- Carries a clear camera dome on the curved underside of a diving hull.
- Datum: centre of the opening on the hull's outside skin, outward positive.
- Hull: aluminium, 2.5 mm thick, outside radius 600 mm, with a 92.4 mm round opening.
- Dome: acrylic, 100 mm in diameter, with a flat flange 118 mm across and 5 mm thick; six 3.4 mm holes on a 110 mm circle. It comes off for service.
- A camera on its tilt unit reaches through; keep 80 mm clear.
- Load: 0.1 MPa of water presses the dome inward with about 0.8 kN.
- Fresh water, 4 to 60 °C.
- Just one a year.

A flat flange has to seal on a curved skin, so the seat is milled from aluminium plate: hollowed to 600 mm radius on the hull's side, flat on the dome's. It is bonded to the hull, and a groove 5 mm wide round the spigot holds a bead of sealant.

The 92 mm spigot centres it in the opening and stands a little inside the skin. Its 86 mm bore leaves the camera room.

On the flat face a groove 2.8 mm wide and 1.5 mm deep takes a 96 x 2 O-ring, squeezed by 25%. The dome's screws sit outside that ring, in six M3 threads 5.8 mm deep. The face stands 7 mm over the datum, which is 9.5 mm off the curved skin at the screws, so that these holes stay blind: about 2 mm of metal remains under the drill's point, and no thread opens toward the bond.

CAD program (CadQuery, mm):

```python
"""Dome seat."""

from math import radians, tan
import cadquery as cq

CROWN_R = 600
PITCH = {2: 0.4, 3: 0.5, 4: 0.7, 5: 0.8}
DOME_FLANGE_D = 118
DOME_PCD = 110
DOME_SCREWS = 6
SEAT_H, SEAT_SPIGOT_D, SEAT_BORE, SEAT_DEPTH, SEAT_THREAD = 7, 92, 86, 7, 5.8
BEAD_W, BEAD_Z = 5, -1  # groove for the sealant round the spigot
DOME_SEAL_ID, DOME_CORD, DOME_GROOVE_W, DOME_GROOVE = 96, 2, 2.8, 1.5


def drilled_depth(d, thread):
    """Full-diameter depth of the core hole under a blind thread."""
    return thread + 1.6 * PITCH[d]


def blind_thread(d, thread):
    """A tapped hole down from z = 0, with the core hole and the drill's point under it."""
    core, depth = (d - PITCH[d]) / 2, drilled_depth(d, thread)
    return (
        cq.Workplane("XZ")
        .polyline([(0, 1), (d / 2, 1), (d / 2, -thread), (core, -thread), (core, -depth), (0, -depth - core / tan(radians(59)))])
        .close()
        .revolve(360, (0, 0), (0, 1))
        .val()
    )


top = cq.Workplane("XY", origin=(0, 0, SEAT_H))

crown = cq.Workplane("XZ", origin=(0, 0, -CROWN_R)).sphere(CROWN_R)
bead = cq.Workplane("XY", origin=(0, 0, BEAD_Z)).circle(SEAT_SPIGOT_D / 2 + BEAD_W).extrude(-SEAT_DEPTH)
spigot = top.circle(SEAT_SPIGOT_D / 2).extrude(-(SEAT_H + SEAT_DEPTH))
bore = top.circle(SEAT_BORE / 2).extrude(-2 * (SEAT_H + SEAT_DEPTH))
groove = (
    top.circle((DOME_SEAL_ID + DOME_CORD + DOME_GROOVE_W) / 2)
    .circle((DOME_SEAL_ID + DOME_CORD - DOME_GROOVE_W) / 2)
    .extrude(-DOME_GROOVE)
)
screw = blind_thread(3, SEAT_THREAD)
screws = top.polarArray(DOME_PCD / 2, 0, 360, DOME_SCREWS).eachpoint(lambda loc: screw.moved(loc), True)

seat = (
    top.circle(DOME_FLANGE_D / 2)
    .extrude(-(SEAT_H + SEAT_DEPTH))
    .cut(crown)  # it lies on the shell's crown
    .cut(bead)
    .union(spigot)
    .cut(bore)
    .cut(groove)
    .cut(screws)
)

result = seat
```
